- Seals a cast cover to a cast housing on a motor that is hosed down and runs hot, with its case above 100 °C at full load.
- The two castings meet metal to metal at z = −0.75, with z = 0 in the middle of the groove's depth. The gasket lies in a groove in the cover, 2.1 wide and 1.5 deep.
- Groove centreline from the shaft's axis: corners at (52.1, −32.6), (52.1, 23.5), (43.0, 32.6), (37.8, 32.6) and (32.6, 37.8), then the same five turned by 90°, 180° and 270°; all corners R4.
- Four M3 screws outside the line close the joint, so the squeeze should stay light.
- The cover is opened for service and the gasket used again.
- One per motor, 5,000 a year.

A cord would have to be bent round twenty R4 corners and would creep out of the groove while the cover is fitted. A ring moulded to the line keeps its shape in the groove. It has 0.3 mm of play on each side and nothing grips it, so a few dabs of silicone grease hold it while the cover is turned over and fitted. FKM bears the heat of the case.

The section is 1.5 wide and 2 high. The 1.5 mm groove squeezes it by 0.5 mm, a quarter of its height. With 0.7 mm radii its area is 2.58 mm², against 3.15 mm² in the groove. That is 82 % full, so the rubber has room to spread and the castings can still touch.

The radii leave a narrow crown at top and bottom, which seals with little screw force. The outline is handed, because it passes a screw on one side of each corner only, so the ring fits the groove one way up. The mould parts round the middle of the height, and its flash line stays clear of both sealing crowns.

CAD program (FreeCAD, mm):

```python
"""Cover gasket, drawn free. z = 0 is the middle of its height, which lies 0.75 above the castings' joint once the cover is closed."""

import math
import FreeCAD as App
import Part
from FreeCAD import Vector

WIDTH = 110
FLUTE, LOBE_R, ROOT_R = 35.5, 5.5, 6  # a flute's walls from the middle, and its radii
LOBE = (WIDTH / 2 - LOBE_R, FLUTE - LOBE_R)  # centre of the lobe that a cover screw sits in
COVER_SCREW_AT = (LOBE[0] + 0.5, LOBE[1] + 0.5)
GASKET_W, GASKET_H, GASKET_EDGE = 1.5, 2, 0.7
GASKET_INSET, GASKET_BYPASS, GASKET_R = 2.9, 3.45, 4  # its middle from the outline and from the screws, which stay outside it


def turned(point, angle):
    c, s = math.cos(math.radians(angle)), math.sin(math.radians(angle))
    return (point[0] * c - point[1] * s, point[0] * s + point[1] * c, *point[2:])


def around(points, count):
    return [turned(p, 360 * k / count) for k in range(count) for p in points]


def rounded(corners):
    """Start, crown and end of the arc at each corner (x, y, radius)."""
    spots, rounds = [Vector(x, y, 0) for x, y, _ in corners], []
    for k, (spot, (*_, radius)) in enumerate(zip(spots, corners)):
        back, ahead = (spots[k - 1] - spot).normalize(), (spots[(k + 1) % len(spots)] - spot).normalize()
        half = back.getAngle(ahead) / 2
        tangent, crown = radius / math.tan(half), radius / math.sin(half) - radius
        rounds.append((spot + back * tangent, spot + (back + ahead).normalize() * crown, spot + ahead * tangent))
    return rounds


def outline(corners):
    """A face from corners (x, y, radius)."""
    rounds = rounded(corners)
    edges = []
    for before, this in zip([rounds[-1], *rounds], rounds):
        edges.append(Part.LineSegment(before[-1], this[0]).toShape())
        edges.append(Part.Arc(*this).toShape())
    return Part.Face(Part.Wire(edges))


def gasket_corners(inward):
    """A line that runs beside the gasket's middle: along the outline, and inside the four screws."""
    inset, convex, concave = GASKET_INSET + inward, GASKET_R - inward, GASKET_R + inward
    half, side = WIDTH / 2 - inset, FLUTE - inset
    chord, root = sum(COVER_SCREW_AT) - math.sqrt(2) * (GASKET_BYPASS + inward), 2 * (FLUTE + ROOT_R) - math.sqrt(2) * (ROOT_R + inset)
    return around([(half, -side, convex), (half, chord - half, convex), (chord - side, side, convex),
                   (root - side, side, concave), (side, root - side, concave)], 4)


def gasket_band(width):
    return outline(gasket_corners(-width / 2)).cut(outline(gasket_corners(width / 2))).Faces[0]


gasket = gasket_band(GASKET_W).translated(Vector(0, 0, -GASKET_H / 2)).extrude(Vector(0, 0, GASKET_H))
rims = [e for e in gasket.Edges if abs(abs(e.CenterOfMass.z) - GASKET_H / 2) < 1e-4]
gasket = gasket.makeFillet(GASKET_EDGE, rims)

result = gasket
Part.show(result)
```
